- Carries a welding robot's wrist, which tilts ±120°, and houses the tilt motor. 300 a year.
- Datum: tilt axis and middle plane; x runs back to the forearm, y across.
- Forearm flange at x = 210: 110 mm across, spigot 70 × 4, twelve M4 on 100, a 4 mm dowel on that circle at the top, 60 mm bore for leads.
- Wrist body: 88 wide, sweeping back to x = 77.
- Gear unit at y = −52, bearing carrier at y = 52: flanges 84 across, pilots 70, eight M3 on 77.
- Motor: 40 square, 96 long, with a plug that stands out 7 mm toward the forearm; axis at x = 137.5. It reaches from y = −45 to 51. Its plate, 84 × 46, lies at y = −45 on four M4 at 68 × 30. The belt runs at y = −64.5.
- Side covers at y = ±62, each on five M4: (−47, 0), (90, ±38), (179, ±38) in x and z.
- Clips for the wrist's leads: one M4 at y = 52, (72, 2) in x and z.
- Zero of the tilt: a 4 mm blade drops into a notch in the wrist's side at y = 44 and one in the front of the ear beside it.
- Load: 90 N at the axis, 44 N m peak about it and 73 N m peak about x. Dust, spatter.

Two ears, a motor room and a round flange in one stiff piece call for a casting. Sand casting in A356 suits 300 a year: one core forms the gap between the ears, another the motor's room. The outside has 1.25° of draft from the middle plane to each side, and the seats are milled from three directions.

The gap is 92 mm, which leaves 2 mm on each side of the wrist. It runs back to x = 84, 7 mm behind the wrist's sweep.

The ears are 110 mm across, so 12 mm of rim surrounds the 86 mm counterbore for each flange, except at the channels and at the zero notch, which leaves 8.5 mm. Under the flanges 6 mm of metal takes the M3 threads.

The motor is longer than its room is wide. It enters through a 58 × 46 window, and its end stands in a larger one opposite, 76 × 46, under the far cover. Shallow channels in both sides lead the belt and the wrist's cables to the ears.

CAD program (CadQuery, mm):

```python
"""Wrist fork."""

from math import cos, hypot, radians, sin, sqrt, tan
import cadquery as cq

DRAFT = 1.25  # degrees, on sand-cast faces
SLOPE = tan(radians(DRAFT))
BLEND = 4  # inside corners of castings
LEAD = 0.5  # lead-in of seats
PRESS = 0.02  # taken off the holes of dowels
NOTCH_W = 4
PITCH = {3: 0.5, 4: 0.7, 5: 0.8, 6: 1, 8: 1.25, 10: 1.5, 12: 1.75, 16: 2}

FOREARM = 595
REDUCER_NOSE_D, REDUCER_FLANGE_D = 70, 84
REDUCER_BOLTS = (8, 3, 77)  # count, thread, bolt circle
J5_CENTRES = 137.5
J4_FACE_X = -100
HUB_T = 20
SPIGOT_D = 70
SPIGOT_L = 4
TUBE_L = 265
TUBE_LIP_D = 60
TUBE_FLANGE_D, TUBE_PCD = 110, 100
TUBE_DOWEL = (4, 12)
FORK_END = FOREARM + J4_FACE_X - HUB_T - TUBE_L
FORK_W, FORK_H, EAR_R, EAR_BLEND, FORK_SIDE_END = 124, 94, 55, 25, 187
FORK_GAP, FORK_THROAT, FORK_CONE = 92, 84, (140, 190)
FORK_ROOM = (94, 190, 72, 78)  # from x, to x, width, height
CHANNEL_Y, CHANNEL_H, LEDGE_Y, LEDGE_L = 52, 50, 45, 90
NEAR_WINDOW, FAR_WINDOW = (58, 46), (76, 46)
FORK_FACE = cq.Plane((FORK_END, 0, 0), (0, 0, 1), (1, 0, 0))
FORK_SIDES = [
    cq.Plane((0, -FORK_W / 2, 0), (1, 0, 0), (0, -1, 0)),
    cq.Plane((0, FORK_W / 2, 0), (1, 0, 0), (0, 1, 0)),
]
J5_PLATE_SLOTS = (68, 30)
COVER_AT = [(-47, 0), (90, 38), (90, -38), (179, 38), (179, -38)]


def cut_turned(body, plane, at, outline):
    """Cuts a turned shape, an outline of (radius, height), at places on a plane."""
    tool = cq.Workplane("XZ").polyline(outline).close().revolve(360, (0, 0, 0), (0, 1, 0)).val()
    return body.cut(cq.Workplane(plane).pushPoints(at).eachpoint(lambda loc: tool.moved(loc), True))


def bore(body, plane, steps):
    """Cuts a stepped seat, with a lead-in at each step: (diameter, depth), the widest first."""
    outline, top = [(0, 0)], 0
    for d, depth in steps:
        outline += [(d / 2 + LEAD, -top), (d / 2, -top - LEAD), (d / 2, -depth)]
        top = depth
    return cut_turned(body, plane, [(0, 0)], [*outline, (0, -top)])


def blind(body, plane, at, d, depth, core, drilled):
    """Cuts blind holes with a drilled core that runs on below the full diameter."""
    r = d / 2
    outline = [
        (0, 0.3), (r, 0.3), (r, -depth), (core, -depth), (core, -drilled), (0, -drilled - core * tan(radians(20)))
    ]
    return cut_turned(body, plane, at, outline)


def tapped(body, plane, at, m, depth):
    """Blind threads are drawn at their major diameter."""
    return blind(body, plane, at, m, depth, m / 2 - PITCH[m] / 2, depth + 3 * PITCH[m])


def keyhole(y, r, half, end, blend):
    """A round end with a straight bar that runs along x to end."""
    x = sqrt((r + blend) ** 2 - (half + blend) ** 2)
    k = r / hypot(x, half + blend)
    touch_x, touch_y = k * x, k * (half + blend)
    return (
        cq.Workplane("XZ", origin=(0, y, 0))
        .moveTo(end, -half)
        .lineTo(end, half)
        .lineTo(x, half)
        .tangentArcPoint((touch_x, touch_y), relative=False)
        .threePointArc((-r, 0), (touch_x, -touch_y))
        .tangentArcPoint((x, -half), relative=False)
        .close()
        .val()
    )


def wrist_fork_skin():
    crown, r = FORK_W / 2 * SLOPE, TUBE_FLANGE_D / 2
    sections = [
        keyhole(y, EAR_R + c, FORK_H / 2 + c, FORK_SIDE_END + 1 + 4 * c, EAR_BLEND - c)
        for y, c in ((-FORK_W / 2, 0), (0, crown), (FORK_W / 2, 0))
    ]
    cone = (
        cq.Workplane("XZ")
        .polyline([(FORK_CONE[0], 0), (FORK_CONE[0], FORK_H / 2 - 2), (FORK_CONE[1], r), (FORK_END, r), (FORK_END, 0)])
        .close()
        .revolve(360, (0, 0, 0), (1, 0, 0))
    )
    return cq.Workplane(obj=cq.Solid.makeLoft(sections, True)).union(cone)


def wrist_fork_room():
    """The gap between the ears, and the motor's room with its windows."""
    x0, x1, width, height = FORK_ROOM
    gap = (
        cq.Workplane("XY")
        .box(FORK_THROAT + EAR_R + 30, FORK_GAP, 2 * (EAR_R + 20))
        .edges("|Z")
        .fillet(8)
        .translate(((FORK_THROAT - EAR_R - 30) / 2, 0, 0))
    )
    motor = (
        cq.Workplane("XY")
        .box(x1 - x0, width, height)
        .edges("|Y")
        .fillet(8)
        .faces("<Y or >Y")
        .edges()
        .fillet(BLEND - 1)
        .translate(((x0 + x1) / 2, 0, 0))
    )
    lip = cq.Workplane(FORK_FACE).circle(TUBE_LIP_D / 2).extrude(x1 - FORK_END - 1)
    wall = (FORK_W - width) / 2 + 1
    near_window = (
        cq.Workplane("XZ", origin=(J5_CENTRES, -width / 2 + 1, 0))
        .rect(*NEAR_WINDOW)
        .extrude(wall)
        .edges("|Y")
        .fillet(5)
    )
    far_window = (
        cq.Workplane("XZ", origin=(J5_CENTRES, FORK_W / 2, 0))
        .rect(*FAR_WINDOW)
        .extrude(wall)
        .edges("|Y")
        .fillet(8)
    )
    return motor.union(lip).union(near_window).union(far_window).union(gap)


def fork_channel(side):
    """Belt way on the near side, cable way on the far side."""
    length = J5_CENTRES + LEDGE_L / 2
    return (
        cq.Workplane(side)
        .center(length / 2, 0)
        .rect(length, CHANNEL_H)
        .extrude(CHANNEL_Y - FORK_W / 2)
        .edges("|Y")
        .fillet(6.5)
    )


def fork_ledge():
    return (
        cq.Workplane(FORK_SIDES[0])
        .center(J5_CENTRES, 0)
        .rect(LEDGE_L, CHANNEL_H)
        .extrude(LEDGE_Y - FORK_W / 2)
        .edges("|Y")
        .fillet(6.5)
    )


fork = wrist_fork_skin().cut(wrist_fork_room())
for side in FORK_SIDES:
    fork = fork.cut(fork_channel(side))
fork = fork.cut(fork_ledge())

# seats of the reducer in the ears, and of the tube's pilot
for side in FORK_SIDES:
    fork = bore(
        fork, side, [(REDUCER_FLANGE_D + 2, FORK_W / 2 - CHANNEL_Y), (REDUCER_NOSE_D, (FORK_W - FORK_GAP) / 2)]
    )
fork = bore(fork, FORK_FACE, [(SPIGOT_D, SPIGOT_L + 1)])

# J5 notch
notch_span = (EAR_R - 1.5, EAR_R + 3)
fork = fork.cut(
    cq.Workplane(FORK_SIDES[1])
    .center(-sum(notch_span) / 2, 0)
    .slot2D(notch_span[1] - notch_span[0] + NOTCH_W, NOTCH_W)
    .extrude(-(FORK_W - FORK_GAP) / 2 - 0.5)
)

# ear and side cover screws
count, thread, pcd = REDUCER_BOLTS
ear_at = [(pcd / 2 * cos(radians(360 * k / count)), pcd / 2 * sin(radians(360 * k / count))) for k in range(count)]
for side in FORK_SIDES:
    fork = fork.cut(
        cq.Workplane(side)
        .workplane(offset=CHANNEL_Y - FORK_W / 2)
        .pushPoints(ear_at)
        .circle(thread / 2)
        .extrude(-(CHANNEL_Y - FORK_GAP / 2) - 0.3)
    )
    fork = tapped(fork, side, COVER_AT, 4, 9)

# motor plate
fork = fork.cut(
    cq.Workplane("XZ", origin=(J5_CENTRES, -LEDGE_Y, 0))
    .rarray(*J5_PLATE_SLOTS, 2, 2)
    .circle(4 / 2)
    .extrude(-(LEDGE_Y - FORK_ROOM[2] / 2) - 0.3)
)

# forearm tube and its dowel
tube_at = [(TUBE_PCD / 2 * cos(radians(15 + 30 * k)), TUBE_PCD / 2 * sin(radians(15 + 30 * k))) for k in range(12)]
fork = tapped(fork, FORK_FACE, tube_at, 4, 10)
dowel_d, dowel_depth = TUBE_DOWEL[0] - PRESS, TUBE_DOWEL[1] / 2
fork = blind(
    fork, FORK_FACE, [(TUBE_PCD / 2, 0)], dowel_d, dowel_depth, dowel_d / 2 - 0.1, dowel_depth + 1.5
)

# lead clip
fork = fork.cut(
    cq.Workplane("XZ", origin=(72, CHANNEL_Y, 2)).circle(4 / 2).extrude(CHANNEL_Y - FORK_GAP / 2 + 0.3)
)

result = fork
```
